Please design the seal between a 4.0 mm round cable jacket and the rear bore of a connector housing. It has to keep out water at 1 m depth for 30 minutes, from −40 to +105 °C, even with the cable pulled sideways by 10 N just behind the connector.

Measure from the seal's front end, which rests on a plastic ring with a 6.0 mm bore. The housing bore is 9.0 mm, with a mouth of 10.3 mm. A metal sleeve on the cable, 4.6 mm across, reaches 0.5 mm into the seal. At 5.2 mm a cap's spigot, 8.6 mm outside, bears on the rear; the cap's round opening is 6.0 mm, with a lead-in from 6.6 mm over its first 0.6 mm, and ends at 7.7 mm.

During assembly the seal is slid over an oval terminal of 5.8 × 3.8 mm with a low key, under a smooth covering tool. Quantity: 2,000,000 a year.

There are two leak paths, along the jacket and along the bore, so the seal has three lips on each. They stand at 1.5 mm pitch, 3.4 mm across inside and 9.6 mm outside when free. Fitted, the 3.1 mm depth is squeezed to 2.5 mm, or 20%.

Silicone keeps its spring over the temperature range and stretches enough for assembly: the terminal's girth over its key is about 16.8 mm against 10.7 mm at the inner lips, some 57%, and a little more with the tool. It is moulded from liquid silicone and parted at the shoulder, so no flash lies on a lip. The lips are rounded and strip off the steel.

A neck, 6.1 mm outside and 3.9 mm inside, runs on through the cap and 1 mm beyond it. It fills the opening round the cable and takes side pull there, away from the lips. The plain front end, 4.8 mm inside, clears the metal sleeve.

The model, in OpenSCAD:

```openscad
// Cable seal, about the x axis. Its front end, on the plastic ring, is at x = 28.8 (SLEEVE_END); the rear is towards +x.

$fn = 96;
eps = 0.01;

SOFT_R = 0.3;
CAP_END = 36.5;
PASS_R = 3.0;
PASS_LEAD = 0.6;
CABLE_D = 4.0;
SLEEVE_END = 28.8;
LIPS = 3;
LIP_PITCH = 1.5;
SEAL_END = 34.0;
NECK_END = 37.5;
NECK_FIT = 0.05;
// radii of the free seal
LIP_IN = 1.7;
ROOT_IN = 2.4;
ROOT_OUT = 3.85;
LIP_OUT = 4.8;

FLANK_STEPS = 16;  // segments from a root to a tip

function lips(tip, root) =
    [for (k = [0 : 2 * LIPS]) [SEAL_END + (k / 2 - LIPS) * LIP_PITCH, k % 2 == 1 ? tip : root]];

// Smooth curve through evenly spaced points, level at each one; the two ends are drawn out along x
function spline(p) =
    let (n = len(p) - 1, dx = p[1][0] - p[0][0], pull = 2 * abs(p[1][1] - p[0][1]))
    [
        for (i = [0 : n - 1], j = [0 : FLANK_STEPS - 1])
            let (
                u = j / FLANK_STEPS,
                first = i == 0 ? pull : 0,
                last = i == n - 1 ? pull : 0
            )
            [
                p[i][0] + dx * u + first * u * (1 - u) * (1 - u) - last * u * u * (1 - u),
                p[i][1] + (p[i + 1][1] - p[i][1]) * u * u * (3 - 2 * u)
            ],
        p[n]
    ];

// The neck fills the cap's opening round the cable: it centres the cable and keeps bends off the lips
bore_r = CABLE_D / 2 - NECK_FIT;
neck_r = PASS_R + NECK_FIT;
outer = lips(LIP_OUT, ROOT_OUT);
inner = lips(LIP_IN, ROOT_IN);

// Profiles are lists of [x, radius]
module profile(points) {
    polygon([for (p = points) [p[1], p[0]]]);
}

module bore() {
    profile(concat(
        [[SLEEVE_END - eps, -eps], [SLEEVE_END - eps, ROOT_IN]],
        spline(inner),
        [
            [SEAL_END + PASS_LEAD, bore_r],
            [NECK_END + eps, bore_r],
            [NECK_END + eps, -eps]
        ]
    ));
}

module seal() {
    rotate([0, 90, 0])
        rotate_extrude()
            difference() {
                profile(concat(
                    [[SLEEVE_END, 0], [SLEEVE_END, ROOT_OUT]],
                    spline(outer),
                    [
                        [SEAL_END, neck_r + PASS_LEAD / 2],
                        [SEAL_END + PASS_LEAD, neck_r],
                        [CAP_END, neck_r],
                        [NECK_END, neck_r - SOFT_R],
                        [NECK_END, 0]
                    ]
                ));
                bore();
            }
}

seal();
```
